One of two driven wheels for a 200 g toy robot, turning at 87 rpm on hard indoor floors. Measure x outward from the robot's middle, along an axle 21.5 mm above the floor. The wheel sits on a clutch's sleeve, which widens from 5.6 mm at x = 32.3 to 5.76 mm at x = 39.75, where the clutch's spokes begin; the axle bearing ends at x = 31.7. Two sprung clutch noses, 2 mm thick and opposite each other, rest with their centres 9.07 mm from the axis, from x = 37.2 to 41.2. They press inward, must drive the wheel, and must ratchet either way at 0.055 N·m when a child holds it. A cover with a 38.9 mm spigot, 2.5 mm deep, is cemented in from outside and seats at x = 40.9. 200,000 a year.

The axle height makes the wheel 43 mm across. It is a cup, open outward, that houses the clutch and takes the cover in a 39 mm mouth. The rim is 2 mm thick and the web 1.2 to 1.3 mm, in ABS, which is cheap, stiff and takes cement.

Round the hub stands a star of 18 teeth, from 7.8 to 9.2 mm in radius. The noses rest in its valleys and climb over equal flanks, so it slips alike both ways. It is hollow inside, to keep the wall thin. Six ribs stiffen the web and stop at x = 36.8, which is 0.4 mm short of the noses.

The hub's bore is 5.8 mm at the back and widens outward with the sleeve. It stays 0.2 mm over it, so the wheel turns freely when it slips. The hub ends at x = 39.6 and leaves the spokes 0.15 mm.

Thirty-six shallow grooves mark the tread. The gate lies in a 0.5 mm well in the back, so its stub cannot rub on the robot.

The model, in CadQuery:

```python
"""Wheel. z is the distance from the robot's middle."""

import math
import cadquery as cq

DRAFT = 0.6
WHEEL_D, WHEEL_X, TREAD_W, TREAD_ROUND, GROOVES, GROOVE_W, GROOVE_DEEP = 43, 33, 7.9, 1.6, 36, 1.2, 0.7
WHEEL_BORE_D = 39
HUB_X = 32.1
HUB_END = 39.6
HUB_D = 8.4
RIB_TOP = 36.8
GATE_WELL_D = 2
GATE_WELL_DEEP = 0.5
WHEEL_GATE_R = 7.6
STAR_TEETH, STAR_ROOT, STAR_TIP, STAR_BORE = 18, 7.8, 9.2, 6.6  # radii
SLEEVE_D = 5.6
SLEEVE_PLAY = 0.2


def heading(degrees):
    return cq.Vector(math.cos(math.radians(degrees)), math.sin(math.radians(degrees)))


def tan(degrees):
    return math.tan(math.radians(degrees))


def stud(at, z0, z1, d, draft=DRAFT):
    """Round, d across at its start, and widening by draft toward its end."""
    length = abs(z1 - z0)
    return cq.Solid.makeCone(d / 2, d / 2 + length * tan(draft), length, cq.Vector(at.x, at.y, z0), cq.Vector(0, 0, z1 - z0))


def gate_well(r, z, inward=1):
    """A dimple in the face at z, so that what is left of the gate stands below it."""
    return stud(cq.Vector(r, 0), z + inward * GATE_WELL_DEEP, z - inward * 0.01, GATE_WELL_D, 15)


def arc_middle(start, end, tangent):
    """The middle of the arc that leaves start along tangent and reaches end."""
    chord = cq.Vector(*end) - cq.Vector(*start)
    way, along = cq.Vector(*tangent).normalized(), chord.normalized()
    return cq.Vector(*start) + (way + along) * (chord.Length / (2 * (1 + way.dot(along))))


def star_outline(more):
    return [heading(90 + 180 * k / STAR_TEETH) * ((STAR_TIP if k % 2 else STAR_ROOT) + more * 1.2) for k in range(2 * STAR_TEETH)]


r, out, bore = WHEEL_D / 2, WHEEL_X + TREAD_W, WHEEL_BORE_D / 2
lean, hole, web = TREAD_W * tan(DRAFT), (SLEEVE_D + SLEEVE_PLAY) / 2, HUB_X + 1.2

groove_x, wide = r - GROOVE_DEEP + 1, (GROOVE_W + 0.7) / 2
narrow = wide - 2.2 / tan(80)
groove = (
    cq.Workplane("XY", origin=(0, 0, WHEEL_X - 1))
    .polyline([(groove_x - 1.1, -narrow), (groove_x + 1.1, -wide), (groove_x + 1.1, wide), (groove_x - 1.1, narrow)])
    .close()
    .extrude(TREAD_W + 2, taper=0.5)
)

star = (  # of the clutch
    cq.Workplane("XY", origin=(0, 0, web))
    .polyline(star_outline(lean))
    .close()
    .workplane(offset=HUB_END - web)
    .polyline(star_outline(0))
    .close()
    .loft(ruled=True)
    .cut(cq.Workplane(obj=stud(cq.Vector(), web - 1, HUB_END + 1, 2 * STAR_BORE)))
)

ribs = (
    cq.Workplane("XY", origin=(0, 0, web))
    .polarArray((bore + HUB_D / 2) / 2, 0, 360, 6)
    .rect(bore - HUB_D / 2 + 1, 1.1)
    .extrude(RIB_TOP - web, taper=DRAFT)
)

inner, outer = (r - lean, WHEEL_X + TREAD_ROUND), (r, out - TREAD_ROUND)
wheel = (
    cq.Workplane("XZ")
    .moveTo(*inner)
    .lineTo(*outer)
    .threePointArc(arc_middle(outer, (r - 0.7, out), (-0.05, 1)), (r - 0.7, out))
    .lineTo(bore + 0.3, out)
    .lineTo(bore, out - 0.3)
    .lineTo(bore - lean, WHEEL_X + 1.2)
    .lineTo(12, HUB_X + 1.3)
    .lineTo(HUB_D / 2 + lean, HUB_X + 1.3)
    .lineTo(HUB_D / 2, HUB_END)
    .lineTo(hole + 0.3, HUB_END)
    .lineTo(hole + lean, HUB_END - 0.3)
    .lineTo(hole, HUB_X)
    .lineTo(12, HUB_X)
    .lineTo(r - 1.1, WHEEL_X)
    .threePointArc(arc_middle(inner, (r - 1.1, WHEEL_X), (-0.05, -1)), inner)
    .close()
    .revolve(360, (0, 0), (0, 1))
    .union(star)
    .cut(cq.Workplane(obj=gate_well(WHEEL_GATE_R, HUB_X)))
    .union(ribs)
)
for k in range(GROOVES):
    wheel = wheel.cut(groove.rotate((0, 0, 0), (0, 0, 1), (180 + 360 * k) / GROOVES))

result = wheel
```
